Please design the anchor for a hold-down stud inside a crusher's chamber. The stud is M20 with a 25 mm screwed-in end, stands upright, and has its axis 21 mm from the side wall's inner face. A spring pack on it presses a wear plate down, so the stud pulls your part upward with a steady 37 kN.

The wear plate's ear sits round the stud, with its underside 755 above the sole when new. It may sink by 25 mm, and your part must not stop it.

The moving jaw passes beside the anchor, 45 mm from the wall. Nothing may reach that far. Rock dust and vibration are heavy, and the stud must not work loose. Each machine has one on either wall, which makes 120 a year.

A block on the wall with a blind thread in its top does this. Its top lies at 730, which leaves the ear its full 25 mm.

The passing jaw sets the thickness. Flat bar of 44.45 x 41.275 in S235 leaves 3.7 mm to the jaw and still has about 10 mm of steel outside the thread. It is sawn to 70 mm, drilled and tapped M20 to 31 mm, so that the stud's 25 mm end can be run in tight. Taking half of the thread's cylinder as steel, 37 000 / (π × 20 × 25 / 2) gives 47 MPa.

The block is welded on both sides and below, leaving the top clear for the stud. The pull acts 21 mm from the wall and tries to peel the block off. Over 70 mm of height, the two side fillets of 7 mm throat see about 68 MPa from that. The thread is chased after welding.

The part in build123d (millimetres):

```python
"""Cheek lug. Lies on the wall with z = 0, under the wear plate's ear; the stud is run tight into it.
x points up, and the origin is at the block's mid-height, 695 above the sole"""

from build123d import *

PITCH = {8: 1.25, 12: 1.75, 16: 2, 20: 2.5, 24: 3, 42: 4.5}
TAPPED = {8: 14, 12: 22, 16: 30}  # depth of thread under a screw
RUN_ON = 6  # thread beyond a stud's end
CHEEK_SCREW_D = 20
CHEEK_SCREW_IN = 25
CHEEK_LUG_W = 44.45
CHEEK_LUG_T = 41.275
CHEEK_LUG_H = 70
CHEEK_SCREW_OFF = 21
SCREW_IN_LUG = Pos(CHEEK_LUG_H / 2, 0, CHEEK_SCREW_OFF) * Rot(0, 90, 0)
UP = (Align.CENTER, Align.CENTER, Align.MIN)
DOWN = (Align.CENTER, Align.CENTER, Align.MAX)


def drill(places, d, depth):
    with Locations(*places):
        Cylinder(d / 2, depth, align=DOWN, mode=Mode.SUBTRACT)


def tap(places, d, depth=None, pitch=None):
    depth, pitch = depth or TAPPED[d], pitch or PITCH[d]
    drill(places, d, depth)
    drill(places, round(d - pitch, 1), depth + 3 * pitch)


def plate(length, width, thickness, holes=()):
    """A rectangle about its middle; holes are (x, y, diameter)."""
    with BuildPart() as part:
        Box(length, width, thickness, align=UP)
        for x, y, d in holes:
            drill([(x, y, thickness)], d, thickness)
    return part.part


with BuildPart() as part:
    add(plate(CHEEK_LUG_H, CHEEK_LUG_W, CHEEK_LUG_T))
    tap([SCREW_IN_LUG], CHEEK_SCREW_D, CHEEK_SCREW_IN + RUN_ON)

result = part.part
```
